- Job: carries the foot motor's torque of a robot arm into a hollow reducer, round a bundle of cables.
- Datum: the face where it sits on the reducer's input flange, z = 0, z up.
- Input flange: 140 mm spigot, 5 mm high; six M8 threads on a 164 mm circle.
- Pinion: module 2.5, 20 teeth, axis 165 mm away, teeth from z = −2 to 25.
- Ball bearing 140 × 175 × 18 mm steadies the gear; its lower face lies at z = 30.
- A fixed tube of 120 mm diameter passes through the middle.
- Peak torque 305 N m, at up to 700 rpm, in grease.
- Yearly need: 200.

Centre distance and module settle the teeth: 2 × 165 / 2.5 − 20 = 112. At peak the tooth force is 305 / (0.14 cos 20°) = 2.3 kN. The teeth are 22 mm wide and lie within the pinion's 27 mm, so they mesh over their full width even if the motor sits a little high or low.

The gear is turned from 42CrMo4, drilled and hobbed. Its teeth are induction-hardened, and the spigot bore and bearing seat are ground afterwards, so that both run true.

The 124 mm bore clears the fixed tube by 2 mm all round. Above the teeth a 147 mm shoulder stops the bearing at z = 30. Screw heads standing on the gear would reach up to the bearing's face, so they are sunk 11 mm.

The part in CadQuery (millimetres):

```python
"""Centre gear."""

import math
import cadquery as cq

CLEARANCE = {3: 3.4, 4: 4.5, 5: 5.5, 6: 6.6, 8: 9, 10: 11, 12: 13.5, 16: 17.5, 20: 22}
COUNTERBORE = {6: 11, 8: 15, 10: 18, 12: 20, 16: 26, 20: 40}


def polar(radius, angle):
    return radius * math.cos(math.radians(angle)), radius * math.sin(math.radians(angle))


BACKLASH = 0.06                              # of the module


def flank(module, teeth, backlash=BACKLASH):
    """Radius and half angle of an involute tooth at its root, its flank's middle and tip."""
    pitch = module * teeth / 2
    base, root, tip = pitch * math.cos(math.radians(20)), pitch - 1.25 * module, pitch + module
    involute = lambda r: math.tan(math.acos(base / r)) - math.acos(base / r)
    half = lambda r: math.degrees((math.pi / 2 - backlash) / teeth + involute(pitch) - involute(r))
    return [(r, half(r)) for r in (root, 0.55 * root + 0.45 * tip, tip)]


def toothed(sketch, module, teeth):
    """Draws the closed outline of the teeth on a workplane."""
    root, middle, tip = flank(module, teeth)
    for k in range(teeth):
        at = lambda p, side: polar(p[0], 360 * k / teeth + side * p[1])
        sketch = sketch.lineTo(*at(root, -1)) if k else sketch.moveTo(*at(root, -1))
        sketch = (
            sketch.threePointArc(at(middle, -1), at(tip, -1))
            .lineTo(*at(tip, 1))
            .threePointArc(at(middle, 1), at(root, 1))
        )
    return sketch.close()


module, teeth, end = 2.5, 112, 22

tip = module * (teeth / 2 + 1)
rim = tip - 2.5 * module
CENTRE_GEAR_PROFILE = [(rim, 0), (rim, end), (73.5, end), (73.5, 30), (70.01, 30), (70.01, 46), (69, 47),
                       (62, 47), (62, 6), (70, 6), (70, 1), (71, 0)]

toothed_ring = toothed(cq.Workplane("XY").circle(rim), module, teeth).extrude(end)
body = cq.Workplane("XZ").polyline(CENTRE_GEAR_PROFILE).close().revolve(360, (0, 0, 0), (0, 1, 0))
piece = toothed_ring.union(body)

# screws
piece = (
    piece.copyWorkplane(cq.Workplane("XY", origin=(0, 0, end)))
    .polarArray(164 / 2, 0, 360, 6)
    .cboreHole(CLEARANCE[8], COUNTERBORE[8], 11)
)

result = piece
```
